- Holds one NH3 fuse by its grip lugs inside a switch's cover, and pulls it from its contacts with about 184 N.
- Datum: the fuse's middle, at the blades' lower edge; Y up, Z to the front (mm).
- Lugs: 62 apart inside, 68 outside, both ±2.5; necks 6 wide; heads 20 wide, Z 60 to 70. The body reaches Z 58.
- Cover bosses: 7 mm, tips at Z 60.5, X ±32, Y −48.5 and 53.3; 3.5 tapping screws.
- Latch: 3 mm axle at Y 50, Z 74.3, rocks 17°; 6 mm coil spring behind its button at Y 61.
- Circuit board on edge: 1.6 thick, outer face at X −22.4, Y −40 to 37, Z 60 to 75.8, with springs reaching the lugs.
- Lock slide: 8.7 × 23, underside at Z 75, moves 6 down from Y −53, X 9.5 to 18.2. A 4 × 3 peg at X 15, Y −66 reaches back to Z 64; a 1 mm detent bump stands on its left edge at Y −74.5.
- Window's back at Z 78, with rails to Z 76.2 beyond X ±18.3, and a 2 mm hole for a seal wire at X −5.5, Y −78.
- 60,000 a year.

Each lug enters a keyhole in the holder's back and slides down. The entry is 21 mm wide for the 20 mm head; the slot below it is 6.5 mm for the 6 mm neck. The slot ends stop the fuse.

The heads run in tunnels about 11.5 mm high, open through the right wall. The tunnel floor pulls the fuse out and the roof drives it home. The tunnels undercut the straight pull, so one side slide draws both. PA6-GF30 V0 gives stiffness beside a hot fuse.

Four ears have 1.5 mm sockets that find the cover's bosses before the screws go in.

The latch's bearings are slots open to the front, so the axle drops in and the cover closes them. A peg centres the coil spring.

On the left the board lies on a ledge between two ribs, with openings for its springs. A trough in front guides the lock slide and has two detent notches 6 mm apart for the slide's bump.

The model, in build123d:

```python
"""Fuse holder. Z counts from the switch's mounting plate: it is 48.5 more than the brief's Z. X and Y are the brief's."""

from math import copysign, cos, radians, sin
from build123d import *

SIDES = (-1, 1)
WALL, THIN, PLAY, DRAFT = 2.5, 2, 0.2, 0.5  # inside corners of the mouldings are sharp
CUT = Mode.SUBTRACT
BLADE_Z, LUG_GAP, LUG_T, LUG_W, NECK_W = (48.5, 80.5), 62, 3, 20, 6.5
LUGS, LUG_HEAD = (-LUG_GAP / 2 - LUG_T, LUG_GAP / 2), (BLADE_Z[0] + 60, BLADE_Z[0] + 70)
FRONT = 129
EAR_X = 32
EAR_D = 10
EAR_T = 4
SOCKET = 1.5
HOLDER_BOSS = 7
HOLDER_SCREWS = [(s * EAR_X, y) for s in SIDES for y in (-48.5, 53.3)]
PANE_X = 21
RAIL_X = 18.3
TONGUE_Z = (124.7, 126.3)
WIRE_AT = (-5.5, -78)
LOCK_X, LOCK_Y, LOCK_Z, LOCK_TRAVEL = (9.5, 18.2), (-76, -53), (123.5, 126.8), 6
THUMB_AT = (15, -66)
THUMB = (4, 3)
LOCK_NUB = (-74.5, -1)
HOLDER_X, HOLDER_Z, HOLDER_FOOT, LOWER_BLOCK, UPPER_BLOCK = 20.5, (LUG_HEAD[0] - THIN, 124.5), -87.5, (-52.8, -16), (22, 56)
THROAT = [(7, -7), (5.5, -4), (5.5, 7), (12.5, 17)]  # from the lug's seat
HEAD_X, HEAD_Y, HEAD_TOP = LUG_W / 2 + 1, (-2, 14.5), LUG_HEAD[1] + 1.5  # the room in which a lug's head slides
KEYHOLE = [(NECK_W / 2, 0), (NECK_W / 2, 8), (HEAD_X - 0.5, 11), (HEAD_X - 0.5, 18.5)]
PEEP, PORTS = ((-18, -16), (8, 12)), [((14, 18), (25, 29.5)), ((15, 18.3), (-53, -44))]
NICK_X, NICK_D, BAY_STEP, BLOCK_RIB = 10, 2.4, ((15.5, 19), (16, 23)), ((14, 19), (-17, -14.5))
FORK, FORK_END, FORK_BACK, POSTS = 6, -73, 116, ((-8.5, -7), (1, 4))
BUTTON_Y = 61
BUTTON_D = 10
AXLE_Y, AXLE_Z, AXLE_D, ROCKER_T, ROCK = 50, 122.8, 3, 2.4, 17
COIL_D = 6
BOARD_Y = (-40, 37)
BOARD_Z = (108.5, 124.3)
BOARD_T = 1.6
BOARD_X = -22.4
FEELER_W = 5
FEELER_Z = 112
FEELER_Y = [y + 4.7 for y in LUGS]


def about(middle, size):
    return middle - size / 2, middle + size / 2


def both(half):
    """A whole outline from its right half."""
    return half + [(-x, y) for x, y in reversed(half)]


def outline(points):
    with BuildSketch() as sketch:
        Polygon(*points, align=None)
    return sketch.sketch


def oblong(us, vs):
    with BuildSketch() as sketch:
        with Locations((sum(us) / 2, sum(vs) / 2)):
            Rectangle(abs(us[1] - us[0]), abs(vs[1] - vs[0]))
    return sketch.sketch


def disc(d, at=(0, 0)):
    with BuildSketch() as sketch:
        with Locations(at):
            Circle(d / 2)
    return sketch.sketch


def nub(x, y, high):
    """A detent bump on a face at x, with flanks of 45 degrees."""
    foot = abs(high) + 0.4
    return outline([(x - high / 2, y - foot), (x, y - foot), (x + high, y - 0.4), (x + high, y + 0.4), (x, y + foot), (x - high / 2, y + foot)][::1 if high > 0 else -1])


def prism(sketch, span, axis="Z"):
    """A sketch extruded along an axis; it is drawn in the other two, in the order X, Y, Z."""
    plane = {"X": Plane.YZ.offset(span[0]), "Y": Plane.XZ.offset(-span[0]), "Z": Plane.XY.offset(span[0])}[axis]
    with BuildPart() as part:
        extrude(plane * sketch, span[1] - span[0], dir=getattr(Axis, axis).direction)
    return part.part


def drafted(sketch, span, axis="Z", angle=DRAFT):
    """The same, narrowing toward the end of the span."""
    way = getattr(Axis, axis)
    with BuildPart() as part:
        add(prism(sketch, span, axis))
        draft(faces().filter_by(way, reverse=True), Plane(way.direction * span[0], z_dir=way.direction * (span[1] - span[0])), angle)
    return part.part


def box(xs, ys, zs):
    return prism(oblong(xs, ys), zs)


def block(xs, ys, zs):
    return drafted(oblong(xs, ys), zs)


def pair(shape):
    """A feature and its twin on the left."""
    return [shape, shape.mirror(Plane.YZ)]


def throats():
    """The two Y throats; the upper one runs on as the latch's well."""
    wide, well = THROAT[-1][0], BUTTON_D / 2 + 1.5
    lower = [(x, y + LUGS[0]) for x, y in THROAT] + [(wide, LOWER_BLOCK[1] + 2)]
    upper = [(x, y + LUGS[1]) for x, y in THROAT] + [(wide, UPPER_BLOCK[1] - THIN), (well, UPPER_BLOCK[1] - THIN), (well, BUTTON_Y + well)]
    return [outline(both(half)) for half in (lower, upper)]


def throat_rooms():
    return [drafted(throat, (HOLDER_Z[1], HOLDER_Z[0] + THIN)) for throat in throats()]


def head_rooms():
    """Tunnels for the lugs' heads: the floor pulls a fuse out, the roof drives it home. They undercut the throats' walls"""
    return [drafted(oblong((y + HEAD_Y[0] - 0.3, y + HEAD_Y[1]), (LUG_HEAD[0] - 0.3, HEAD_TOP)), (HOLDER_X + 1, -HEAD_X), "X") for y in LUGS]


def board_ways():
    """Openings in the left wall for the board's parts and its sensing springs."""
    face, (back, front) = BOARD_X + BOARD_T, HOLDER_Z
    spans = (FEELER_Y[0] + 1, LOWER_BLOCK[1] - THIN), (LOWER_BLOCK[1], POSTS[0][0]), (POSTS[0][1], POSTS[1][0])
    lamp = block((face, 1 - RAIL_X), (POSTS[1][1], UPPER_BLOCK[0]), (back, front))
    springs = [block((face, x), (y - 6.5, y + end), (back, FEELER_Z + FEELER_W)) for y in LUGS for x, end in ((-5, 0), (0.5 - HEAD_X, 1.5))]
    return [lamp, *springs] + [block((face, 1 - RAIL_X), ys, (back, front - THIN)) for ys in spans]


back, front = HOLDER_Z
skin, inner, head = front - THIN, RAIL_X, BUTTON_D / 2 + 1.5 + THIN
trough = (LOCK_X[0] - PLAY / 2, inner), (LOCK_Y[0] - LOCK_TRAVEL, LOCK_Y[1])
with BuildPart() as holder:
    add(drafted(outline(both([(HOLDER_X, HOLDER_FOOT), (HOLDER_X, UPPER_BLOCK[1]), (head, UPPER_BLOCK[1]), (head, BUTTON_Y + head)])), HOLDER_Z))
    add([block((-inner, inner), ys, (back, front)) for ys in ((HOLDER_FOOT + THIN, LOWER_BLOCK[0]), (LOWER_BLOCK[1], UPPER_BLOCK[0]))], mode=CUT)
    add(throat_rooms(), mode=CUT)
    with BuildSketch(mode=Mode.PRIVATE) as cored:  # the blocks are hollow from behind
        add([oblong((-inner, inner), (y0 + THIN, y1 - THIN)) for y0, y1 in (LOWER_BLOCK, (UPPER_BLOCK[0], AXLE_Y - THIN))])
        add([offset(throat, THIN, kind=Kind.INTERSECTION, mode=Mode.PRIVATE) for throat in throats()], mode=CUT)
        add([oblong((-HEAD_X - THIN, HOLDER_X), (y + HEAD_Y[0] - THIN, y + KEYHOLE[-1][1])) for y in LUGS], mode=CUT)
    add([drafted(pocket, (back, skin)) for pocket in cored.faces()], mode=CUT)
    add(pair(block((THROAT[-1][0] + THIN, inner), (AXLE_Y - 2.5, UPPER_BLOCK[1] - THIN), (back, AXLE_Z - 3.5))), mode=CUT)
    with Locations([(0, y) for y in LUGS]):  # keyholes for the NH3 grip lugs
        add(prism(outline(both(KEYHOLE)), (back, back + WALL)), mode=CUT)
        add(box(*PEEP, (skin, front)), mode=CUT)
    add([cut for port in PORTS for cut in pair(box(*port, (skin, front)))], mode=CUT)
    add([*pair(block(*BAY_STEP, (front, front - 2 * THIN))), *pair(block(*BLOCK_RIB, (front, back)))])
    add(pair(drafted(disc(NICK_D, (NICK_X, UPPER_BLOCK[0] - 0.3)), HOLDER_Z)), mode=CUT)
    # the board lies on a ledge between two ribs
    add(box((BOARD_X - 1, -HOLDER_X + 0.3), (BOARD_Y[0] - WALL, BOARD_Y[1] + THIN), (back, BOARD_Z[0])))
    add([block((BOARD_X - 0.5, -HOLDER_X + 0.3), ys, (BOARD_Z[0], front)) for ys in ((BOARD_Y[0] - WALL, BOARD_Y[0] - PLAY), (BOARD_Y[1] + PLAY, BOARD_Y[1] + THIN))])
    add(board_ways(), mode=CUT)
    for x, y in HOLDER_SCREWS:  # ears, with sockets that find the cover's bosses
        ear = oblong((x, copysign(HOLDER_X - 1, x)), about(y, EAR_D)) + disc(EAR_D, (x, y)) - disc(3.8, (x, y))
        add(drafted(ear, (back, back + EAR_T)))
        add(prism(disc(HOLDER_BOSS + 0.3, (x, y)), (back + EAR_T - SOCKET, back + EAR_T)), mode=CUT)
    # the latch's bearings, stops and spring peg
    add(prism(disc(AXLE_D + 2 * PLAY, (AXLE_Y, AXLE_Z)) + oblong(about(AXLE_Y, AXLE_D + 2 * PLAY), (AXLE_Z, FRONT)), (-PANE_X, PANE_X), "X"), mode=CUT)
    add(pair(block((6.5, HEAD_X), (AXLE_Y - 7, AXLE_Y - 5), (HEAD_TOP - 1, AXLE_Z - ROCKER_T / 2))))
    add(head_rooms(), mode=CUT)
    rim = BUTTON_Y + BUTTON_D / 2
    add(block((-1, 1), (rim - 1.7, rim + 2), (back + THIN, AXLE_Z - (rim - AXLE_Y) * sin(radians(ROCK)) - ROCKER_T / 2 * cos(radians(ROCK)))))
    add(drafted(disc(COIL_D - 2, (0, BUTTON_Y)), (back + THIN, back + 9)))
    # trough of the lock slide
    add(block((trough[0][0] - THIN, inner + 1), (HOLDER_FOOT + 1, LOWER_BLOCK[0] + 1), (front, LOCK_Z[0] - THIN)))
    add(box((trough[0][0] - THIN, inner - PLAY), (trough[1][0] - 3, trough[1][1] + 1.5), (front, TONGUE_Z[1])))
    add(box(*trough, (LOCK_Z[0], FRONT)), mode=CUT)
    add([prism(nub(LOCK_X[0], LOCK_NUB[0] - y, LOCK_NUB[1]), (LOCK_Z[0], FRONT)) for y in (0, LOCK_TRAVEL)], mode=CUT)
    add(box(about(THUMB_AT[0], THUMB[0] + 0.6), about(THUMB_AT[1] - LOCK_TRAVEL / 2, LOCK_TRAVEL + THUMB[1] + 1), (back, front)), mode=CUT)
    # forked eye for the window's seal wire
    add(block(about(WIRE_AT[0], FORK), (HOLDER_FOOT + 1, FORK_END), (front, FORK_BACK)))
    eyes = disc(3, WIRE_AT), oblong(about(WIRE_AT[0], 3), (FORK_END - 2, FORK_END + 1)), oblong(about(WIRE_AT[0], 3), about(WIRE_AT[1] - 4.5, 3))
    add([drafted(eye, (FORK_BACK, front)) for eye in eyes], mode=CUT)

result = holder.part
```
